- A 15 mm toothed belt runs on a motor pulley with a fixed flange at one end only. This part keeps the belt on at the other end, and comes off so that the belt can be changed.
- Datum: the pulley's open end face, on the motor's axis.
- Pulley: 29.1 mm outside, 17 mm face, 14 mm bore. The belt's back runs at 32.5 mm diameter.
- Motor shaft: 14 mm, ending 2 mm inside the datum, with an M5 thread 12.5 mm deep in its end.
- The pulley slides on the shaft up to a shoulder, and a key between them carries the torque. Nothing else holds it there, so this part must.
- Speed 4,800 rpm, either way, with frequent reversals.
- Free space behind the datum: 16 mm, screw head included.
- 300 a year.

Two jobs meet here: guiding the belt's edge and clamping the pulley. A turned disc with a short spigot does both, held by one M5 screw in the shaft's end.

The disc is 35 mm across, so it stands 1.25 mm above the belt's back. Its inner face falls away by 0.5 mm from 29 mm outward. The belt then meets a slope and not a sharp edge.

The 13.95 mm spigot centres the disc in the pulley's bore. It is 1.5 mm long, and the shaft ends 2 mm in, so 0.5 mm stays free. The screw's pull therefore goes into the pulley and presses it against its shoulder. A spigot longer than 2 mm would land on the shaft and leave the pulley loose.

Free-cutting steel suits so small a load. Flank and spigot are turned in one chucking, so the disc runs true at 4,800 rpm.

The model, in build123d:

```python
"""Belt keeper. The motor pulley's rear flange. It goes on after the belt, and clamps the pulley against the shaft's shoulder.

The outer face, under the screw's head, lies at z = 0. The datum, the pulley's open end face, is at z = 2.5, and the spigot points along +z into the bore.
"""

from collections import namedtuple
from build123d import *

Thread = namedtuple("Thread", "d pitch drill")
M3 = Thread(3, 0.5, 2.5)
M4 = Thread(4, 0.7, 3.3)
M5 = Thread(5, 0.8, 4.2)
CLEAR = {M3: 3.4, M4: 4.5, M5: 5.5}
SLIP = 0.05
EDGE = 0.3
FLANGE_D = 35
KEEPER_T, KEEPER_SPIGOT_L, KEEPER_FLARE_D, KEEPER_FLARE = 2.5, 1.5, 29, 0.5
SHAFT_D = 14


def half_section(corners):
    """The half section of a round piece, from (diameter, z) corners."""
    with BuildSketch(Plane.XZ) as section:
        Polygon(*[(d / 2, z) for d, z in corners], align=None)
    return section.sketch


KEEPER_SPIGOT_D, KEEPER_L = SHAFT_D - SLIP, KEEPER_T + KEEPER_SPIGOT_L
KEEPER_OUTSIDE = [(FLANGE_D - 2 * EDGE, 0), (FLANGE_D, EDGE), (FLANGE_D, KEEPER_T - KEEPER_FLARE), (KEEPER_FLARE_D, KEEPER_T),
                  (KEEPER_SPIGOT_D, KEEPER_T), (KEEPER_SPIGOT_D, KEEPER_L - EDGE), (KEEPER_SPIGOT_D - 2 * EDGE, KEEPER_L)]

with BuildPart() as keeper:
    revolve(half_section(KEEPER_OUTSIDE + [(CLEAR[M5], KEEPER_L), (CLEAR[M5], 0)]), Axis.Z)

result = keeper.part
```
